The tip of a lifting boom bears on two overhead conductors from below, through rollers on this shaft.

- Two parallel boom rails hold it: 80 × 80 mm hollow profiles with thin walls, centrelines 720 mm apart, each with a 25 mm hole right across.
- Datum: midway between the rails. Rollers sit at 0 and 200 mm to each side, on ball bearings of 25 mm bore that slide on from one end.
- Load: 2.1 kN, normally shared by the two outer rollers. If the trolley leans, one of them may take it all.
- The shaft must neither turn nor creep sideways, and it must tie the two rails together.
- Nothing may stand out beyond the rails' outer faces.
- Wet, outdoor use. 10 per year.

The leaning case decides: 2.1 kN on one roller, 160 mm from the nearer rail's centre and 560 mm from the other. That bends the shaft with 2100 × 160 × 560 / 720 = 261 N·m. The bearings allow 25 mm outside. With a 4 mm wall the section modulus is about 1200 mm³ and the stress 218 MPa, under half of what 7075-T6 yields at. A solid bar would be 86% heavier at the boom's tip and only 27% stronger.

The tube is 800 mm long, so it ends flush with the outer faces of both rails and bears in both walls of each. It is ground to 24.96 mm for a sliding fit in the bearings.

A 6 mm hole goes across it at each rail's centreline for a spring pin through rail and shaft. The pins stop turning and creep and tie the rails together. There the bending is low, so the holes cost little strength.

The model, in CadQuery:

```python
"""Boom shaft. A tube that goes through both rails and is pinned in each.

z runs along it from one end; the middle between the rails is at z = 400."""

import cadquery as cq

SIDES = (-1, 1)
POST_X = 360
SHAFT_D = 25
SHAFT_WALL = 4
BOOM = 80
BOOM_SHAFT_LENGTH, SPRING_PIN = 2 * POST_X + BOOM, 6

SHAFT_PLAY = 0.04
BOOM_SHAFT_HOLES = [(0, BOOM_SHAFT_LENGTH / 2 + s * POST_X) for s in SIDES]

pin_holes = (
    cq.Workplane("XZ")
    .pushPoints(BOOM_SHAFT_HOLES)
    .circle(SPRING_PIN / 2)
    .extrude(SHAFT_D, both=True)
)

result = (
    cq.Workplane("XY")
    .circle((SHAFT_D - SHAFT_PLAY) / 2)
    .extrude(BOOM_SHAFT_LENGTH)
    .faces("<Z or >Z")
    .edges()
    .chamfer(0.5)
    .faces(">Z")
    .workplane()
    .hole(SHAFT_D - 2 * SHAFT_WALL)
    .cut(pin_holes)
)
```
